Inside an air conditioner, a 0.8 mm steel partition 445 mm wide carries a fan and an electronics box on one face. The bare sheet is too soft for that. Design the stiffener that crosses it under their upper feet.

- Datum: the line of the feet's M4 screws, with x from the partition's middle. Apart from their feet, the brackets of fan and box lie below this line.
- Screws: x -124 and -64 for the fan, 121 and 149 for the box. Their rivet nuts have 6 mm bodies and must grip partition and stiffener together, 2 mm at most.
- The feet reach 12 mm above and below the line.
- The partition's edges are bent into flanges, which can take the load. Sealant needs the last 3 mm of the face at each edge.
- Load: half of a 1.4 kg fan and a 1.6 kg box at 3 g, 44 N. The fan turns at 40 Hz and mustn't set the wall ringing.
- Surroundings: cabinet air near 35 °C. A compressor on rubber feet in the same case shakes at 47.5 Hz.
- Quantity: 4,000 a year.

The sheet lacks bending stiffness, not strength, so I add depth rather than thickness. The rail is an angle of 0.8 mm galvanised steel, 23 x 20 mm, punched, bent and left unpainted, as no weather reaches it. Its second moment of area is about 1,300 mm⁴, against 1 mm⁴ for a flat strip of the same width.

It is 430 mm long. Each end stops about 8 mm from the partition's edge, close enough to hand the load to the bent flanges and clear of the sealant.

The upright leg stands above the screws, away from the brackets. Its outer face is 14 mm from the screw line, which leaves 1.2 mm beyond the feet. The other edge lies 9 mm below the line.

Four 6 mm holes take the rivet nuts. Rail and partition make 1.6 mm together, within their 2 mm grip. Before the nuts go in, nine spot welds spread out to both ends join the rail to the partition, with pins through the nut holes to line the two up. The nuts alone would leave the rail's ends free to lift, and the bare sheet there would carry the load.

I estimate that the mounted fan first rings near 50 Hz. The first unit's run-up has to confirm that. The compressor must run too, as its 47.5 Hz lies only 5% below my estimate.

CAD program (build123d, mm):

```python
"""Upper rail."""

from build123d import *

DEPTH = 200
T = 0.8
FRONT = -DEPTH / 2
NUT_HOLE = 6
LEAN, KNEE_Y, KNEE_Z = 9, -19, 350
RAIL_L, RAIL_HEEL, RAIL_TOE, RAIL_LEG = 430, 14, 9, 20  # an angle across the partition under each foot of the inner fan
INNER_FAN_AT = (-94, 646)
BRACKET_SCREWS = 60
INNER_FEET = (180, 380)
CARRIER_X = 135
CARRIER_FEET = (125, INNER_FEET[1])
CARRIER_SCREWS = 28
BOTH = (-1, 1)


def facing_front(x, z, y=FRONT):
    return Plane((x, y, z), x_dir=(1, 0, 0), z_dir=(0, -1, 0)).location


def on_wall(x, along, warm=False):
    """A place on the partition's cold or warm face."""
    place = facing_front(x, KNEE_Z, KNEE_Y) * Rot(-LEAN if along > 0 else 0, 0, 0) * Pos(0, along)
    return place * Pos(0, 0, -T) * Rot(0, 180, 0) if warm else place


def on_frame(x, along):
    """A place on the cold face, or on the rail that lies there."""
    return on_wall(x, along) * Pos(0, 0, T if along in INNER_FEET else 0)


LOWER_RAIL, UPPER_RAIL = (on_wall(0, along) for along in INNER_FEET)
INNER_FOOT_HOLES = [on_frame(INNER_FAN_AT[0] + s * BRACKET_SCREWS / 2, along) for along in INNER_FEET for s in BOTH]
CARRIER_FOOT_HOLES = [on_frame(CARRIER_X + s * CARRIER_SCREWS / 2, along) for along in CARRIER_FEET for s in BOTH]
RAIL_NUTS = INNER_FOOT_HOLES + CARRIER_FOOT_HOLES[2:]


def folded(points, t):
    """The section of folded sheet: points are the corners of one face, and the metal lies to their left."""
    near = [Vector(p) for p in points]
    ways = [(b - a).normalized() for a, b in zip(near, near[1:])]
    lefts = [Vector(-w.Y, w.X) for w in ways]
    far = [p + (a + b) * (t / (1 + a.dot(b))) for p, a, b in zip(near, lefts[:1] + lefts, lefts + lefts[-1:])]
    with BuildSketch() as profile:
        Polygon(*near, *reversed(far), align=None)
        for k in range(1, len(near) - 1):
            inner, outer = (far[k], near[k]) if ways[k - 1].cross(ways[k]).Z > 0 else (near[k], far[k])
            fillet(profile.vertices().sort_by_distance(inner)[0], t)
            fillet(profile.vertices().sort_by_distance(outer)[0], 2 * t)
    return profile.sketch


def pierce(origin, places, d, reach=4):
    """Holes at places of the product, in the piece whose origin is given."""
    with Locations(*[origin.inverse() * place for place in places]):
        Cylinder(d / 2, 2 * reach, mode=Mode.SUBTRACT)


origin = UPPER_RAIL
way = 1

section = [(-way * RAIL_TOE, 0), (way * RAIL_HEEL, 0), (way * RAIL_HEEL, RAIL_LEG)]
with BuildPart() as rail:
    extrude(Plane.YZ * folded(section[::way], T), amount=RAIL_L / 2, both=True)
    pierce(origin, RAIL_NUTS, NUT_HOLE)

result = rail.part
```
